Each end of the rack's crossmember needs a bolting face. The crossmember is a 35 mm square tube that arrives at 45° in the horizontal plane, so its cut end measures 35 mm high by 49.5 mm wide. It meets the face centrally.

The face lies against the inner side of a 50 mm wide upright. Two M10 bolts pass through the upright, 45 mm above and 45 mm below the tube's centre, with nuts and 20 mm washers on the crossmember's side.

Each end carries 820 N down. If the joint were rigid, it would also see 150 N m of bending, which pulls on the upper bolt; the crossmember is strong enough without this help. A user on the bench's head end twists each joint with 100 N m about the line between the uprights. The tube is closed at both ends by these pieces and gets hot while the rack is made. Quantity: 20,000 a year, two per station.

This is a flat blank of 4 mm S355, 58 x 126 mm, pierced and blanked, and powder coated after welding.

The width follows from the slanted tube: 58 mm leaves 4.25 mm on each side of its 49.5 mm end for the weld bead. The length carries the 11 mm bolt holes, 90 mm apart, with 18 mm from their centres to the ends. The washers clear the tube by 17.5 mm, so a spanner gets in.

In a rigid joint the upper bolt would pull with 150/0.0625 = 2.4 kN, 27.5 mm from the tube, and bend the plate to 430 MPa. That is over the yield of 355, so the plate gives first; a load test must show how much. The twist puts 1.1 kN across each bolt, or 28 MPa in bearing. A 5 mm hole in the centre vents the closed tube during welding and coating. The corners are rounded to 4 mm.

The model, in CadQuery:

```python
"""Cross flange."""

import cadquery as cq

BIG = 50
PLATE = 4
M10_HOLE = 11
VENT = 5
CROSS_BOLTS = 90
CROSS_PLATE_L = 126

result = (
    cq.Workplane("XY")
    .box(BIG + 8, CROSS_PLATE_L, PLATE, centered=(True, True, False))
    .edges("|Z")
    .fillet(4)
    .faces(">Z")
    .workplane(origin=(0, 0, PLATE))
    .pushPoints([(0, CROSS_BOLTS / 2), (0, -CROSS_BOLTS / 2)])
    .hole(M10_HOLE)
    .faces(">Z")
    .workplane(origin=(0, 0, PLATE))
    .hole(VENT)
)
```
